The middle reduction of a toy's gearbox takes 3.2:1 from one pinion and gives 3.2:1 to the next wheel. Heights are from the underside of this part's larger wheel.

- It runs on a fixed 2 mm steel pin, at about 730 rpm, greased.
- Driving pinion: nylon, 10 teeth, module 0.5, shift +0.3, centre 10.5 mm away, from -0.2 to +2.2. A wider wheel over it begins at +2.2.
- Driven wheel: nylon, 32 teeth, module 0.5, shift -0.3, also 10.5 away, from -2.7 to -0.9. It can rise by 0.6 when a clutch slips.
- A spring of 3.6 mm diameter stands on the driven wheel's axis.
- Supports: a post ends at -3 and a spacer at +2.3.
- Peak load: the driven wheel slips at up to 29 N mm.
- 100,000 a year.

Both neighbours are nylon, so this gear is acetal: unlike plastics wear less on each other, and acetal keeps its size in damp air. Wheel and pinion are one moulding, which leaves no joint to slip.

The wheel has 32 teeth with a shift of -0.3. Its tip radius is 8.35 mm, and the spring begins at 10.5 - 1.8 = 8.7, so they clear by 0.35. It is 1.8 mm thick; a 0.3 hub above it takes the end play against the spacer and keeps the face off the wheel overhead.

The 10-tooth pinion has a shift of +0.3. That reduces undercut and leaves nearly 1 mm between tooth root and bore. It is 2.9 mm long, so the driven wheel stays in mesh when it rises. At 29 N mm a tooth carries 29 / 8 = 3.6 N, which is light for module 0.5.

The bore is 2.1 mm, and the total end play is 0.3.

CAD program (build123d, mm):

```python
"""Second gear."""

import math
from build123d import *

PIN_DRAFT = 0.6
MODULE = 0.5
SHIFT = 0.3
BACKLASH, BORE_PLAY = (0.03, 0.1), 0.1  # off the teeth of pinions and of wheels; with all play taken up, each contact ratio stays over 1.15
PINION_T = 10
WHEEL_T = 32
SHAFT = 2
GEAR_FACE = 1.8
CLUTCH_Z = 200.7
SECOND_Z = 203.4


def slope(degrees):
    return math.tan(math.radians(degrees))


def polar(radius, degrees, u=0.0, v=0.0):
    return u + radius * math.cos(math.radians(degrees)), v + radius * math.sin(math.radians(degrees))


PLAN = Plane.XY
CUT = Mode.SUBTRACT


def lathe(plane, at, profile):
    """A turned body about the plane's normal through a point, from (diameter, height) corners; a cone's tip keeps a small flat."""
    axis = Axis(plane.from_local_coords((*at, 0)), plane.z_dir)
    corners = [(0, profile[0][1]), *((d or 1, h) for d, h in profile), (0, profile[-1][1])]
    spots = [(at[0] + d / 2 * math.cos(1), at[1] + d / 2 * math.sin(1), h) for d, h in corners]
    return Solid.revolve(Face(Wire.make_polygon([plane.from_local_coords(p) for p in spots])), 360, axis)


def peg(plane, at, d, start, end, draft=PIN_DRAFT, lead=0.0):
    """A round post or core pin, d across at its start; lead is the chamfer at its end."""
    tip, way = d - 2 * abs(end - start) * slope(draft), math.copysign(1, end - start)
    return lathe(plane, at, [(d, start), *([(tip, end - way * lead), (tip - 2 * lead, end)] if lead else [(tip, end)])])


def bore(d, start, end, lead=0.25, at=(0, 0), plane=PLAN):
    """A through hole with a lead-in at its start."""
    way = math.copysign(1, end - start)
    return lathe(plane, at, [(d + 4 * lead, start - way * lead), (d, start + way * lead), (d, end + way)])


def tooth_angle(count, shift, r, module):
    """Half the angle that an involute tooth spans at this radius, in radians."""
    pitch = module * count / 2
    roll = math.sqrt(max((r / pitch / math.cos(math.radians(20))) ** 2 - 1, 0))
    thick = module * (math.pi / 2 + 2 * shift * slope(20)) - BACKLASH[shift < 0]
    return thick / 2 / pitch + slope(20) - math.radians(20) - roll + math.atan(roll)


def teeth(count, shift, start, end, module=MODULE):
    """An involute spur gear with full tips, round roots and a tooth on +x."""
    pitch = module * count / 2
    root, tip = pitch - module * (1.25 - shift), pitch + module * (1 + shift)
    low = max(pitch * math.cos(math.radians(20)), root + module / 4)
    flank, edges = [low, (2 * low + tip) / 3, tip], []
    for k in range(count):
        at = lambda r, way, step=0: (*polar(r, 360 * (k + step) / count + way * math.degrees(tooth_angle(count, shift, r, module))), start)
        edges += [Edge.make_three_point_arc(*(at(r, -1) for r in flank)), Edge.make_line(at(tip, -1), at(tip, 1)),
                  Edge.make_three_point_arc(*(at(r, 1) for r in flank[::-1])), Edge.make_three_point_arc(at(low, 1), at(root, 0, 0.5), at(low, -1, 1))]
    return Solid.extrude(Face(Wire(edges)), (0, 0, end - start))


count = WHEEL_T
pinion = SECOND_Z - CLUTCH_Z + 0.2

with BuildPart() as part:
    add(teeth(count, -SHIFT, 0, GEAR_FACE))
    add(teeth(PINION_T, SHIFT, -pinion, 0))
    add(peg(PLAN, (0, 0), 4, GEAR_FACE, GEAR_FACE + 0.3))
    add(bore(SHAFT + BORE_PLAY, -pinion, GEAR_FACE + 0.3), mode=CUT)

result = part.part
```
